- The fixed foot of a 700 kg robot arm. It carries the slewing reducer and lets the cables in. 400 a year, indoors, dusty.
- Datum: centre of the underside, z up.
- Below: a flat steel top, 1,000 square, with M20 threads at (±365, ±190) and (±365, ±260), and 16 mm dowels at (355, 225) and (−355, −225).
- Above, at z = 180: the reducer, with a 200 spigot 6 long and sixteen M16 screws on a 330 circle.
- Inside it, at z = 160: a cable pipe with a 170 flange, a 110 neck and four M6 on a 145 circle. Grease must not leak past it.
- At y = −470: an upright connector panel, 574 × 164, centred at z = 90, with M6 screws at (±260, ±75) and (±90, ±75) from its centre.
- At (0, −322, 180): a stop block, 270 × 104, with M16 screws at (±115, ±34) from its centre.
- Loads: 44 kN m of tilt, 17.5 kN m of slewing torque.
- Cables need a slack loop inside, held by a clamp with an M8 stud that screws upward at (−70, −130, 140). The base is lifted by crane.
- On the flange: an M8 earth screw at (380, 0), and a spare thread at (−380, 0). A drilled dot on the +x side, at z = 172, marks the slewing zero.

Tilt and torque have to go from a 330 circle out to a wide screw pattern, round a hollow full of cable. That is a cone, and at 400 a year I cast it in ductile iron round one sand core.

The cone's wall is 22 or more, under a roof 40 thick that takes the M16 threads blind. At peak torque each of those screws sees 17.5 / 0.165 / 16 = 6.6 kN. Seven ribs run down to a flange 36 thick. The fourth side has none, because there the core opens into a duct 544 wide behind the connector panel.

Tilt across the closer direction loads the M20 screws with 44 / 0.45 / 4 = 24 kN each. The underside is relieved by 6, so only four feet of 100 × 240 are milled and bear on the steel.

The pipe sits in a 200 bore, 20 deep, which also centres the reducer. An O-ring groove in its floor keeps the grease up. Four bosses take M24 eyebolts.

The part in CadQuery (millimetres):

```python
"""Base."""

import math
import cadquery as cq

UP = (0, 0, 1)
DOWN = (0, 0, -1)
LEFT = (0, -1, 0)
RIGHT = (0, 1, 0)
REAR = (1, 0, 0)
CENTRE = [(0, 0)]
PITCH = {3: 0.5, 4: 0.7, 5: 0.8, 6: 1, 8: 1.25, 10: 1.5, 12: 1.75, 16: 2, 20: 2.5, 24: 3, 75: 2}
CLEARANCE = {3: 3.4, 4: 4.5, 5: 5.5, 6: 6.6, 8: 9, 10: 11, 12: 13.5, 16: 17.5, 20: 22}
CAP_HEAD = {3: (5.5, 2.5), 4: (7, 3), 5: (8.5, 4), 6: (10, 5), 8: (13, 6), 10: (16, 8), 12: (18, 10), 16: (24, 14), 20: (30, 17)}
DRAFT = 1.2
CORD, GROOVE_W, GROOVE_H = 3, 4, 2.4  # O-rings and their grooves


def facing(way, x=0, y=0, z=0):
    """A face through (x, y, z) that looks along way."""
    return cq.Plane(origin=(x, y, z), xDir=RIGHT if way[0] else REAR, normal=way)


def polar(radius, angle):
    return radius * math.cos(math.radians(angle)), radius * math.sin(math.radians(angle))


def circle_of(count, diameter, first=0):
    return [polar(diameter / 2, first + 360 * k / count) for k in range(count)]


def corners_of(x, y):
    return [(x, y), (-x, y), (-x, -y), (x, -y)]


PLATE_GRIP = 40
BASE_W, BASE_FLANGE, BASE_H, BASE_RELIEF = 820, 42, 180, 6
BASE_FOOT, BASE_FEET = (100, 240), corners_of(355, 255)
BASE_CONE = [(0, BASE_RELIEF), (338, BASE_RELIEF), (335, 50), (262, 150), (255, BASE_H), (0, BASE_H)]
BASE_HOLLOW = [(0, -40), (312, -40), (316, BASE_RELIEF), (312, 42), (240, 140), (52, 140), (50, 230), (0, 230)]
BASE_RIBS, BASE_RIB_T = (-15, 15, 55, 90, 125, 165, 195), 26
EYEBOLTS, EYEBOLT_Z = corners_of(355, 340), 58
EARTH_HOLES = [(380, 0), (-380, 0)]
BOX_W, BOX_H, BOX_Y, BOX_WALL = 580, 174, -470, 18
PANEL_Z = (BOX_H + BASE_RELIEF) / 2
PANEL = facing(LEFT, y=BOX_Y, z=PANEL_Z)
PANEL_T = 4
BASE_SCREWS, BASE_SCREW = corners_of(365, 260) + corners_of(365, 190), 20
BASE_DOWELS, BASE_DOWEL = [(355, 225), (-355, -225)], 16
J1_PILOT = 200
J1_FACE = facing(UP, z=BASE_H)
PIPE_RING = 120
PIPE_SEAT_DEPTH = 20
PIPE_FACE = facing(UP, z=BASE_H - PIPE_SEAT_DEPTH)
BASE_CLAMP = cq.Plane(origin=(-70, -130, 140), xDir=RIGHT, normal=DOWN)
DOG_Y = -322
DOG_FACE = facing(UP, 0, DOG_Y, BASE_H)
DOG_GUIDE = (270, 104, 40)
# Screws: points, size, grip, length
PANEL_SCREWS = (corners_of(260, 75) + corners_of(90, 75), 6, PANEL_T, 16)
J1_CARRIER_SCREWS = (circle_of(16, 330), 16, 125, 150)
PIPE_SCREWS = (circle_of(4, 145, 45), 6, 7, 16)
DOG_SCREWS = (corners_of(115, 34), 16, DOG_GUIDE[2], 60)
BASE_MARK = facing(REAR, 257, 0, BASE_H - 8)


def spun(points, radius=0, rounded=()):
    """A half section through (radius, z), revolved about Z; the corners numbered in rounded get that radius."""
    section = cq.Sketch().polygon([*points, points[0]])
    for k in rounded:
        corner = cq.selectors.NearestToPointSelector((*points[k], 0))
        section = section.vertices(corner).fillet(radius).reset()
    return cq.Workplane("XZ").placeSketch(section).revolve(360, (0, 0, 0), (0, 1, 0))


def outline(circles):
    """An outline of arcs and their tangents, anticlockwise round circles (x, y, radius)."""
    tangents = []
    for (ax, ay, ar), (bx, by, br) in zip(circles, circles[1:] + circles[:1]):
        run = math.hypot(bx - ax, by - ay)
        out = math.atan2(by - ay, bx - ax) - math.acos((ar - br) / run)
        c, s = math.cos(out), math.sin(out)
        tangents.append(((ax + ar * c, ay + ar * s), (bx + br * c, by + br * s)))
    path = cq.Workplane("XY").moveTo(*tangents[0][0])
    for (_, q), (r, _) in zip(tangents, tangents[1:] + tangents[:1]):
        path = path.lineTo(*q).tangentArcPoint(r, relative=False)
    return path.close()


def oblong(width, height, radius):
    return cq.Sketch().rect(width, height).vertices().fillet(radius)


def boss(plane, sketch, height, edge=0, draft=DRAFT):
    """A cast boss: the sketch drawn up from a plane, with draft and a rounded top edge."""
    part = cq.Workplane("XY").placeSketch(sketch).extrude(height, taper=draft)
    if edge:
        part = part.faces(">Z").edges().fillet(edge)
    return cq.Workplane(obj=part.val().moved(plane.location))


def drill(plane, points, d, depth, tapped=False):
    """Holes that go into a face; tapped ones have a thread of size d to that depth.

    A thread is plain, with its core hole and the drill's point below it.
    """
    r = d / 2
    section = [(0, 0), (r, 0), (r, -depth)]
    if tapped:
        core, deep = r - PITCH[d] / 2, depth + 2 * PITCH[d]
        section += [(core, -depth), (core, -deep), (0, -deep - 0.6 * core)]
    else:
        section += [(0, -depth)]
    cutter = spun(section).val()
    return cq.Workplane(plane).pushPoints(points).eachpoint(lambda at: cutter.moved(at), True)


def screw_threads(plane, points, size, grip, length):
    return drill(plane, points, size, length - grip + 2 * PITCH[size], True)


def bore(plane, d, depth, lead=1):
    """A machined bore that goes into a face, with its lead-in."""
    section = [(0, 0), (d / 2 + lead, 0), (d / 2, -lead), (d / 2, -depth), (0, -depth)]
    return spun(section).translate(plane.origin)


def ring_groove(plane, ring):
    """The groove for an O-ring of that bore in a face."""
    inner, outer = (ring + CORD - GROOVE_W) / 2, (ring + CORD + GROOVE_W) / 2
    return cq.Workplane(plane).circle(outer).circle(inner).extrude(-GROOVE_H)


def base_outside():
    base = boss(facing(UP, z=BASE_RELIEF), oblong(BASE_W, BASE_W, 60), BASE_FLANGE - BASE_RELIEF, 6)
    base = base.union(spun(BASE_CONE, 20, [3]))

    rib = (
        outline([(240, 20, 4), (396, 20, 4), (392, 42, 6), (246, 164, 6)])
        .extrude(BASE_RIB_T, taper=DRAFT)
        .mirror("XY", union=True)
        .rotate((0, 0, 0), (1, 0, 0), 90)
        .intersect(boss(facing(UP), oblong(900, BASE_RIB_T + 6, 10), BASE_H))
    )
    for a in BASE_RIBS:
        base = base.union(rib.rotate((0, 0, 0), (0, 0, 1), a))

    base = base.union(boss(facing(UP, 0, BOX_Y + 160, BASE_RELIEF), oblong(BOX_W + 8, 380, 16), BOX_H - BASE_RELIEF, 8))
    base = base.cut(cq.Workplane(PANEL).rect(BOX_W + 120, 400).extrude(50))
    for x, y in EYEBOLTS:
        base = base.union(boss(facing(UP, x, y, 30), cq.Sketch().circle(28), EYEBOLT_Z - 30, 1, 3))
    base = base.union(boss(facing(UP, 0, DOG_Y, BASE_H - 10), oblong(DOG_GUIDE[0] + 6, DOG_GUIDE[1] + 6, 12), 10, 0, 6))
    for x, y in BASE_FEET:
        base = base.union(boss(facing(DOWN, x, y, BASE_RELIEF), oblong(*BASE_FOOT, 30), BASE_RELIEF))
    return base


def base_room():
    port = cq.Workplane("XZ", origin=(0, -350, 76)).placeSketch(oblong(300, 90, 20)).extrude(-200)
    return (
        cq.Workplane("XZ", origin=(0, BOX_Y - 10, PANEL_Z))
        .placeSketch(oblong(BOX_W - 2 * BOX_WALL, BOX_H - BASE_RELIEF - 2 * BOX_WALL, 12))
        .extrude(-340)
        .cut(spun(BASE_CONE))
        .union(spun(BASE_HOLLOW, 15, [3, 4, 5]))
        .union(port)
    )


FLANGE_FACE = facing(UP, z=BASE_FLANGE)

result = (
    base_outside()
    .cut(base_room())
    .cut(bore(J1_FACE, J1_PILOT, PIPE_SEAT_DEPTH))
    .cut(bore(PIPE_FACE, 110, 20))
    .cut(ring_groove(PIPE_FACE, PIPE_RING))
    .cut(drill(FLANGE_FACE, BASE_SCREWS, CAP_HEAD[BASE_SCREW][0] + 2, BASE_FLANGE - PLATE_GRIP))
    .cut(drill(facing(UP, z=PLATE_GRIP), BASE_SCREWS, CLEARANCE[BASE_SCREW], PLATE_GRIP))
    .cut(drill(facing(UP, z=EYEBOLT_Z), EYEBOLTS, 24, 41, True))
    .cut(drill(FLANGE_FACE, EARTH_HOLES, 8, BASE_FLANGE - BASE_RELIEF, True))
    .cut(screw_threads(J1_FACE, *J1_CARRIER_SCREWS))
    .cut(screw_threads(PIPE_FACE, *PIPE_SCREWS))
    .cut(screw_threads(PANEL, *PANEL_SCREWS))
    .cut(screw_threads(DOG_FACE, *DOG_SCREWS))
    .cut(drill(FLANGE_FACE, BASE_DOWELS, BASE_DOWEL, BASE_FLANGE))
    .cut(drill(BASE_CLAMP, CENTRE, 8, 15, True))
    .cut(drill(BASE_MARK, CENTRE, 4, 3))
)
```
